- A screwdriver unit hangs from this piece, is sprung down from it, and may rise 12 mm before it must stop.
- Datum: front face of the vertical slide, y = 0, y forward; z = 0 is the top of the driver's plate when it hangs at rest.
- The slide has M4 threads at x = ±12, z = 24.
- A 6 mm rod stands on the plate at x = 0, y = 19. Its 10 mm head has its underside at z = 50.
- A spring of 10 mm outside diameter surrounds the rod, 40 mm long at rest from z = 0. It pushes with 23 to 51 N.
- The plate's rear edge is at y = 9. A guide rail on the slide ends at z = 7.
- Room: x within ±19.5, y up to 28.
- At the upper stop it takes up to 140 N.
- 600 a year, indoors.

One milled block does all three jobs, so their heights come from one piece and need no adjusting.

- **Nose:** its underside at z = 40 seats the spring and its top at z = 50 carries the rod's head. That makes it 10 mm thick. The 6.5 mm hole gives the rod 0.25 mm all round; the guide rail does the guiding.
- **Foot:** the rear leg ends at z = 12, where it meets the rising plate. The leg is 12.5 mm deep, so it overlaps the plate by 3.5 mm across 36 mm. At 140 N that is about 1.1 MPa. It also clears the guide rail by 5 mm.
- **Width:** 36 mm leaves 1.5 mm to each side limit.

6061-T6 is light, which matters on a slide that lifts its own weight. The L profile is milled from the front, and the rod's hole follows in a jig. Two M4 screws pass through the leg.

The model, in build123d:

```python
"""Float lug. Here y = 0 is the screwdriver bit's axis and y runs backward: the slide's front face lies at y = 71. z is as in the brief."""

from dataclasses import dataclass
from functools import cache
from build123d import *

BOTH = (-1, 1)
UP = (0, 0, 1)
FRONT = (0, -1, 0)
PITCH = {3: 0.5, 4: 0.7, 5: 0.8, 6: 1.0, 8: 1.25, 16: 2.0}
CLEARANCE = {3: 3.4, 4: 4.5, 5: 5.5, 6: 6.6, 8: 9.0}
COUNTERBORE = {3: 6.5, 4: 8.0, 5: 10.0, 6: 11.0, 8: 15.0}
COUNTERSINK = 2.24  # times the thread, ISO 10642
CARRIER_Z = 19  # room behind the slide, for the belt that drives it
BLOCK_H = 13
Z_WEB = 8
SLIDE_T = 10
SLIDE_Y = -Z_WEB - CARRIER_Z
BIT_Y = -108
FLOAT_TRAVEL = 12
FLOAT_Y = SLIDE_Y - SLIDE_T - BIT_Y
FLOAT_ROD_Y = 52
FLOAT_ROD_L = 50
FLOAT_LUG_T = 10


def facing(point, way):
    return Plane(point, z_dir=way).location


def point_of(frame, *point):
    return tuple(round(v, 3) for v in (frame * Pos(*point)).position)


def way_of(frame, way):
    return tuple(round(b - a, 4) for a, b in zip(frame.position, (frame * Pos(*way)).position))


def rods(d, length, way, points, mode=Mode.ADD):
    """Cylinders that start at the points and run along way."""
    with Locations(*[facing(p, way) for p in points]):
        Cylinder(d / 2, length, align=(Align.CENTER, Align.CENTER, Align.MIN), mode=mode)


def holes(d, depth, way, points):
    rods(d, depth, way, points, Mode.SUBTRACT)


def outline(points):
    """A polygon as a face in the XY plane; a third number rounds that corner."""
    with BuildSketch() as sketch:
        Polygon(*[p[:2] for p in points], align=None)
        for x, y, radius in (p for p in points if len(p) == 3):
            fillet(sketch.vertices().sort_by_distance((x, y, 0))[0], radius)
    face = sketch.face()
    return face if face.normal_at().Z > 0 else -face


def prism(points, depth, plane=Plane.XY, mode=Mode.ADD):
    extrude(plane * outline(points), amount=depth, dir=plane.z_dir, mode=mode)


def turned(points, mode=Mode.ADD):
    """A body of revolution about Z, from (radius, z) corners."""
    revolve(Plane.XZ * outline(points), Axis.Z, mode=mode)


def across_x(x):
    return Plane.YZ.offset(x)


@dataclass
class Screws:
    """A pattern of like screws. points: where the heads bear; grip: what they clamp; sunk: depth of the counterbore."""

    head: str
    d: int
    length: float
    grip: float
    up: tuple
    points: list
    sunk: float = 0
    locked: bool = False

    @property
    def name(self):
        return f"{self.head} screw {'M' * (self.d in PITCH)}{self.d}x{self.length}" + " with thread lock" * self.locked

    def seen_from(self, frame, sunk=None):
        return Screws(self.head, self.d, self.length, self.grip, way_of(frame, self.up),
            [point_of(frame, *p) for p in self.points], self.sunk if sunk is None else sunk)

    def threads(self, depth):
        """The tapped holes that a bought part has for these screws."""
        return [thread(False, self.d, Vector(p) - Vector(self.up) * self.grip, Vector(p) - Vector(self.up) * (self.grip + depth)) for p in self.points]


def thread(male, d, start, end, pitch=None):
    return {"male": male, "d": d, "pitch": pitch or PITCH[d], "from": [round(v, 3) for v in start], "to": [round(v, 3) for v in end]}


@cache
def hole_form(*corners):
    with BuildPart() as form:
        turned([(0, corners[0][1]), *corners, *([(0, corners[-1][1])] if corners[-1][0] else [])])
    return form.part


def sink(form, screws):
    with Locations(*[facing(p, screws.up) for p in screws.points]):
        add(form, mode=Mode.SUBTRACT)


def clearance(*patterns):
    """Clearance holes, with their counterbores or countersinks."""
    for s in patterns:
        r, rim = CLEARANCE[s.d] / 2, COUNTERSINK * s.d / 2
        mouth = [(rim, 0), (r, r - rim)] if s.head == "Countersunk" else [(COUNTERBORE[s.d] / 2, s.sunk), (COUNTERBORE[s.d] / 2, 0), (r, 0)] if s.sunk else [(r, 0)]
        sink(hole_form(*mouth, (r, -s.grip)), s)


FLOAT_LUG_SCREWS = Screws("Cap", 4, 20, BLOCK_H - 0.5, FRONT, [(k * 12, FLOAT_Y - BLOCK_H + 0.5, 24) for k in BOTH])


@cache
def make_float_lug():
    """The spring pushes off it, the driver hangs from it, and its foot ends the float."""
    leg, under = FLOAT_Y - BLOCK_H + 0.5, FLOAT_ROD_L - FLOAT_LUG_T
    with BuildPart() as lug:
        prism([(FLOAT_Y, FLOAT_TRAVEL), (FLOAT_Y, FLOAT_ROD_L), (FLOAT_ROD_Y - 7, FLOAT_ROD_L), (FLOAT_ROD_Y - 7, under), (leg, under), (leg, FLOAT_TRAVEL)],
            36, across_x(-18))
        holes(6.5, FLOAT_LUG_T, UP, [(0, FLOAT_ROD_Y, under)])
        clearance(FLOAT_LUG_SCREWS)
    return lug.part


result = make_float_lug()
```
